Turntable of a small six-axis arm; it carries the shoulder. Datum: turning axis, feet at z=0, x forward, y left; side points as (x,z), in mm.

- Below: reducer, 110 across, seat z=192, twelve M4 on 102; a cable sleeve's brim, 76 across and 1.4 thick, lies above it.
- Shoulder axis (20,345). Link arm: 100 wide, root radius 63, fitted from the right.
- Left: gear carrier, 90 across, on y=58, hub 36, twelve M4 on 77. Motor, 60 square, 117 long, at (-19.4,242.3); its plate on y=64, sliding 1.25 either way along the belt to the shoulder, M4 at (-38,283), (12,283). Cover: M3 at (-53,214), (15,214), (-1,310).
- Right: bearing plate on y=-51, M4 at (-62,218), (-62,266), (52,216), (30,266), 4 mm pins at (-63,231), (42,224).
- M8x1 gauge cartridges: x=-114, seat z=221; (-23,394), seat y=61.
- Base's stop buffers: behind, radius 107 to 125, z=191 to 200.
- Arm's stop buffers, glued on below it: 20 x 30 x 3 at (-42,277), y=32; 12 x 40 x 5 at (39.3,271.2), y=0, sloping 32° down to the front.
- Peak torque 127 N m on either axis. 1,500 a year.

A motor room under a slot, inside a closed skin, calls for cores. At 1,500 a year I sand cast it in A356-T6 with 5 mm walls, 4.5 mm under the slot, and mill only where other parts fit. From solid it would start as 27 kg of metal.

The slot is 102 mm wide, 1 mm clear of the arm on each side. Its floor at z = 277 lies 5 mm below the arm's root and falls away to the front.

The motor sits at (-19.4,239.6), 2.7 mm lower than the brief places it. At the brief's height its top, at z = 272.3, would be 0.2 mm under the cast ceiling at 272.5, less than a sand casting varies, and it must rise 1.2 mm to slacken the belt. Lowered, it has 2.9 mm above it, and 1.7 mm with the belt slack. Its plate's two M4 holes, now at z = 280.3, its window, the lower edge of the cover's pocket and the two lower cover screws, now at z = 211.3, go down with it. I ask the drive's designer for a belt 5 mm longer, and the cover's designer to lower its bottom edge and those two screws by the same 2.7 mm.

The window stands only 1.5 to 2 mm off the motor, and sliding takes up to 1.2 mm of that, so its edges are milled together with the face for the motor's plate.

The left cheek is cast on, with a 6 mm wall outside the gear carrier. The right side is milled back to y = -51 above the ledge at z = 205, because the arm enters there. The bearing plate closes it afterwards.

A lug 12 mm wide and 13 mm thick reaches out to 118 mm and meets the buffers. The drive's peak presses it with 127 / 0.1125 = 1.1 kN, or about 56 MPa at its root. That covers a slow overrun, and no full-speed impact. On the arm's rear buffer, 62 mm behind the shoulder axis, the same torque makes 127 / 0.062 = 2.0 kN. On the front one, whose push passes 55.5 mm from that axis, it makes 127 / 0.0555 = 2.3 kN. The 4.5 mm floor under both has yet to be checked for that.

The model, in CadQuery:

```python
"""Rotating column."""

import math
import cadquery as cq

Y, Z = cq.Vector(0, 1, 0), cq.Vector(0, 0, 1)
SHOULDER = (20, 345)
WALL = 5
LEAD = 0.5  # lead-in chamfer
PITCH = {3: 0.5, 4: 0.7, 8: 1}
CLEAR = {4: 4.5}
GEAR = {"od": 110, "length": 37, "inner_pcd": 77, "outer_pcd": 102, "screw": 4, "count": 12}
STAGE = {"span": 112.5, "flange": 5, "wall": 6, "hub": 36}
A1_FACE = 155
A2_FACE = 53
A1_BRIM = (77, 1.5)
A2_LEAN = 20.5  # with the belt's span, it keeps the motor 2.9 under the cast ceiling
A2_MOTOR = (SHOULDER[0] - STAGE["span"] * math.sin(math.radians(A2_LEAN)), SHOULDER[1] - STAGE["span"] * math.cos(math.radians(A2_LEAN)))
A2_EARS = [(-38, 280.3), (12, 280.3)]
DECK, CHEEK_RECESS = A2_FACE + STAGE["flange"] + STAGE["wall"], 93
DRUM = 94
COLUMN = [(180, -94, 94, 94, 2, 2, 0), (203, -94, 94, 94, 2, 2, 0), (213, -94, 88, 94, 2.1, 2, -1), (226, -94, 70, 94, 2.7, 2, -5),
          (242, -94, 54, 94, 3.6, 2.1, -10), (260, -93, 47, 94, 4, 2.3, -12), (280, -87, 50, 93, 3.8, 2.7, -10), (300, -76, 61, 92, 3.4, 3.4, -2),
          (322, -63, 74, 92, 3.2, 4.4, 8), (345, -51, 82, 91, 3.2, 5.2, 15), (365, -40, 79, 90, 3.2, 5.4, 18), (380, -30, 71, 88, 3.3, 5.2, 19),
          (392, -19, 59, 82, 3.4, 4.6, 20), (400, -8, 48, 70, 3.2, 3.8, 20), (406, 8, 32, 46, 3, 3, 20)]
COLUMN_RIM, COLUMN_GAP, COLUMN_FLOOR, COLUMN_LEDGE = 186, 51, 277, 205
SLOT_BROW, SLOT_RUN, SLOT_FALL = 30, 80, 50  # where the slot's floor falls away to the front
COLUMN_POCKET = [(-55, 208.3, 5, 1500), (18, 208.3, 5, -125), (20, 346, 43, 270)]
COLUMN_LID_SCREWS = [(-53, 211.3), (15, 211.3), (-1, 310)]
A2_SUPPORT_SCREWS, A2_SUPPORT_PINS = [(-62, 218), (-62, 266), (52, 216), (30, 266)], [(-63, 231), (42, 224)]
A1_GAUGE = -114
A2_GAUGE = (-23, 394)
GAUGE_TOP, GAUGE_LUG, GAUGE_THREAD = 221, 10, 8
STOP_LUG = (DRUM + 24, 197, 13, 6)  # tip, height of its middle, thickness, half width


def on_y(y, spots):
    return [(x, y, z) for x, z in spots]


def circle(pcd, count, centre=(0, 0)):
    """Points of a bolt circle, evenly spaced, half a step off the first axis."""
    angles = [(k + 0.5) * math.tau / count for k in range(count)]
    return [(centre[0] + pcd / 2 * math.cos(a), centre[1] + pcd / 2 * math.sin(a)) for a in angles]


def cutters(cuts):
    """What the cuts take away. A tapped hole is drilled three pitches deeper than its thread."""
    solids = []
    for kind, points, out, d, depth in cuts:
        r = d / 2
        shape = [(0, 0), (r, 0), (r, -depth), (0, -depth)]
        if kind == "tap":
            core, end = (d - PITCH[d]) / 2, depth + 3 * PITCH[d]
            shape = [(0, 0), (r, 0), (r, -depth), (core, -depth), (core, -end), (0, -end - 0.36 * core)]
        if kind == "ream":
            shape = [(0, 0), (r, 0), (r, -depth - 0.3), (r - 0.1, -depth - 0.3), (r - 0.1, -depth - 1), (0, -depth - 1 - 0.36 * (r - 0.1))]
        if kind == "bore":
            shape = [(0, 0), (r + LEAD, 0), (r, -LEAD), (r, -depth), (0, -depth)]
        tool = cq.Workplane("XZ").polyline(shape).close().revolve(360, (0, 0), (0, 1)).val()
        solids += [tool.moved(cq.Location(cq.Plane(origin=p, normal=out))) for p in points]
    return solids


def block(x0, x1, y0, y1, z0, z1):
    return cq.Workplane("XY").box(x1 - x0, y1 - y0, z1 - z0, centered=False).translate((x0, y0, z0))


def outline(knots, y, inset=0):
    """A closed chain of tangent arcs in the side plane at y."""
    links = []
    for (x0, z0, r0, link), (x1, z1, r1, _) in zip(knots, [*knots[1:], knots[0]]):
        a, b = complex(x0, z0), complex(x1, z1)
        along = ((link - r0) ** 2 - (link - r1) ** 2 + abs(b - a) ** 2) / (2 * abs(b - a))
        centre = a + (b - a) / abs(b - a) * complex(along, math.copysign(math.sqrt((link - r0) ** 2 - along ** 2), link))
        links.append((centre, link, (a - centre) / (link - r0), (b - centre) / (link - r1)))
    edges = []
    for (x, z, r, _), before, after in zip(knots, [links[-1], *links], links):
        for centre, radius, n0, n1 in ((complex(x, z), r, before[3], after[2]), after):
            turn = math.atan2((n1 / n0).imag, (n1 / n0).real) % math.copysign(math.tau, radius)
            spots = [centre + (radius - inset) * n0 * complex(math.cos(turn * k), math.sin(turn * k)) for k in (0, 0.5, 1)]
            edges.append(cq.Edge.makeThreePointArc(*(cq.Vector(p.real, y, p.imag) for p in spots)))
    return cq.Wire.assembleEdges(edges)


def slab(knots, levels):
    """A loft across the arm through one outline, drawn in by a given amount at each y."""
    return cq.Workplane(obj=cq.Solid.makeLoft([outline(knots, y, inset) for y, inset in levels]))


def section(x, z0, z1, half, upper, lower, mid):
    """An oval across X, widest at mid; upper and lower say how full its halves are (2: an ellipse)."""
    edges = []
    for high, power, way in ((z1 - mid, upper, 1), (z0 - mid, lower, -1)):
        turns = [k * math.pi / 16 for k in range(17)]
        reach = [(abs(math.cos(t)) ** power + abs(math.sin(t)) ** power) ** (-1 / power) for t in turns]
        points = [cq.Vector(x, way * half * r * math.cos(t), mid + high * r * math.sin(t)) for t, r in zip(turns, reach)]
        tangents = [Z * (s * high * math.pi / 16) for s in (1, -1)]
        edges.append(cq.Edge.makeSpline(points, tangents=tangents, parameters=list(range(17)), scale=False))
    return cq.Wire.assembleEdges(edges)


def even(rows, count=26):
    """Rows at even steps, on curves that pass through the given ones and never overshoot them."""
    steps = [math.hypot(b[0] - a[0], max(abs(v - u) for u, v in zip(a[1:4], b[1:4]))) for a, b in zip(rows, rows[1:])]
    rates = [[(v - u) / h for u, v in zip(a, b)] for a, b, h in zip(rows, rows[1:], steps)]
    slopes = [rates[0], *([2 * p * q / (p + q) if p * q > 0 else 0 for p, q in zip(a, b)] for a, b in zip(rates, rates[1:])), rates[-1]]
    out = []
    for i in range(count):
        s, k = i * sum(steps) / (count - 1), 0
        while k < len(steps) - 1 and s > steps[k]:
            s, k = s - steps[k], k + 1
        t, h = s / steps[k], steps[k]
        out.append([(1 + 2 * t) * (1 - t) ** 2 * a + t * (1 - t) ** 2 * h * p + t * t * (3 - 2 * t) * b + t * t * (t - 1) * h * q
                    for a, b, p, q in zip(rows[k], rows[k + 1], slopes[k], slopes[k + 1])])
    return out


def body(rows, wall=0):
    """A smooth solid along X through rows; with wall, the room inside it."""
    inner = []
    for before, row, after in zip([rows[0], *rows], rows, [*rows[1:], rows[-1]]):
        slopes = [side * (after[i] - before[i]) / (after[0] - before[0]) for i, side in ((1, -1), (2, 1), (3, 1))]
        shift = wall * math.sin(math.atan(min(slopes, key=abs)))
        low, high, half = (wall * math.hypot(1, s) - shift * s for s in slopes)
        inner.append((row[0] + shift, row[1] + low, row[2] - high, row[3] - half, *row[4:]))
    return cq.Solid.makeLoft([section(*row) for row in even(inner)])


def motor_window(at, y0, y1, size=64):
    """The opening that a 60 mm motor passes, with room to tension its belt."""
    origin = (at[0], y1, at[1])
    disc = cq.Workplane("XZ", origin=origin).circle(size / 2 + 8).extrude(y1 - y0)
    return cq.Workplane("XZ", origin=origin).rect(size, size).extrude(y1 - y0).intersect(disc)


def cheek_cuts(at, inner):
    """Seat, pilot bore and bolt ring for a gear carrier in a left cheek."""
    wall = STAGE["wall"]
    return [("pocket", on_y(inner, [at]), -Y, CHEEK_RECESS, DECK - wall - inner), ("bore", on_y(DECK, [at]), Y, STAGE["hub"], wall + 1),
            ("drill", on_y(DECK, circle(GEAR["inner_pcd"], GEAR["count"], at)), Y, CLEAR[GEAR["screw"]], wall + 1)]


def gauge_cuts(at, inner):
    return [("spot", on_y(inner + GAUGE_LUG + 8, [at]), Y, 12, 8), ("tap", on_y(inner + GAUGE_LUG, [at]), Y, GAUGE_THREAD, GAUGE_LUG + 2)]


UPRIGHT = cq.Plane(origin=(0, 0, 0), xDir=(0, 0, 1), normal=(1, 0, 0))
A1_TOP = A1_FACE + GEAR["length"]
# machined features: kind (bore, pocket, spot, drill, ream or tap), points, out, d, depth
COLUMN_CUTS = [("bore", [(0, 0, COLUMN_RIM)], -Z, GEAR["od"], A1_TOP - COLUMN_RIM),
               ("tap", [(x, y, A1_TOP) for x, y in circle(GEAR["outer_pcd"], 12)], -Z, 4, 8.5),
               ("pocket", [(0, 0, A1_TOP)], -Z, *A1_BRIM), *cheek_cuts(SHOULDER, COLUMN_GAP),
               ("tap", on_y(DECK, A2_EARS), Y, 4, 8), ("tap", on_y(DECK, COLUMN_LID_SCREWS), Y, 3, 7.5),
               *gauge_cuts(A2_GAUGE, COLUMN_GAP), ("tap", [(A1_GAUGE, 0, GAUGE_TOP - 11)], -Z, GAUGE_THREAD, 11.5),
               ("tap", on_y(-COLUMN_GAP, A2_SUPPORT_SCREWS), -Y, 4, 9), ("ream", on_y(-COLUMN_GAP, A2_SUPPORT_PINS), -Y, 4, 6)]


def column_skin(wall=0):
    return cq.Workplane(obj=body(COLUMN, wall).moved(cq.Location(UPRIGHT)))


def column_gap(grow=0, half=COLUMN_GAP):
    """The slot between the cheeks; its floor rolls off to the rear and the front."""
    floor = COLUMN_FLOOR - grow
    return (
        cq.Workplane("XZ", origin=(0, half, 0))
        .polyline([(-120, floor - 26), (-80 + grow / 3, floor), (SLOT_BROW - grow / 3, floor),
                   (SLOT_BROW + SLOT_RUN, floor - SLOT_FALL), (SLOT_BROW + SLOT_RUN, 430), (-120, 430)])
        .close()
        .extrude(2 * half + 4)
        .edges("|Y")
        .filter(lambda e: abs(e.Center().z - floor) < 0.1)
        .fillet(16 - grow)
    )


def gauge_lug(at, centre, y0, y1):
    """The boss that carries a mastering cartridge at the rim of a cheek."""
    foot = [c + (a - c) * 0.72 for a, c in zip(at, centre)]
    return slab([(*foot, 12, 200), (*at, 8, 200)], [(y0, -0.2), (y1, 0.2)])


def column_outside():
    """The column before its slot is cut."""
    tip, level, thick, half = STOP_LUG
    stop = cq.Workplane("XY", origin=(tip - 16, 0, level)).box(32, 2 * half, thick).edges("|Y").fillet(3)
    # the lug's root flares inside the stop block's path
    root = (
        cq.Workplane("XY", origin=(0, 0, level))
        .polyline([(DRUM - 8, -half - 11), (DRUM + 4, 1 - half), (DRUM + 4, half - 1), (DRUM - 8, half + 11)])
        .close()
        .extrude(thick / 2, both=True)
    )
    column = (
        column_skin()
        .union(gauge_lug(A2_GAUGE, SHOULDER, COLUMN_GAP - 4, COLUMN_GAP + GAUGE_LUG))
        .union(stop)
        .union(root)
    )
    for x, z in ((-DRUM - 2.5, 189), (A1_GAUGE - 9, 210)):
        column = column.union(
            cq.Workplane("XZ")
            .polyline([(x, z), (-DRUM + 4, z), (-DRUM + 4, GAUGE_TOP), (x, GAUGE_TOP)])
            .close()
            .extrude(8, both=True, taper=1)
        )
    return (
        column.cut(block(-130, 130, -100, 100, 170, COLUMN_RIM))
        .cut(block(-130, 130, -100, -COLUMN_GAP, COLUMN_LEDGE, 430))
        .cut(slab(COLUMN_POCKET, [(DECK, 0), (100, -0.7)]))
    )


def column_room():
    """The motor bay under the slot"""
    return (
        column_skin(WALL)
        .intersect(block(-100, 100, -COLUMN_GAP - 3, DECK - 6, A1_TOP + 8, 300))
        .cut(column_gap(WALL - 0.5, 100))
        .cut(block(-100, -56, -60, -38, 190, 290))
        .cut(block(36, 100, -60, -38, 190, 230))
        .cut(block(24, 100, -60, -38, 261, 290))
        .union(motor_window(A2_MOTOR, 50, DECK + 3))  # its edges are milled
        .union(cq.Workplane("XY", origin=(0, 0, COLUMN_RIM - 3)).circle(35).extrude(20))
    )


column = column_outside().cut(column_gap()).cut(column_room())

result = cq.Workplane(obj=column.val().cut(*cutters(COLUMN_CUTS)).clean())
```
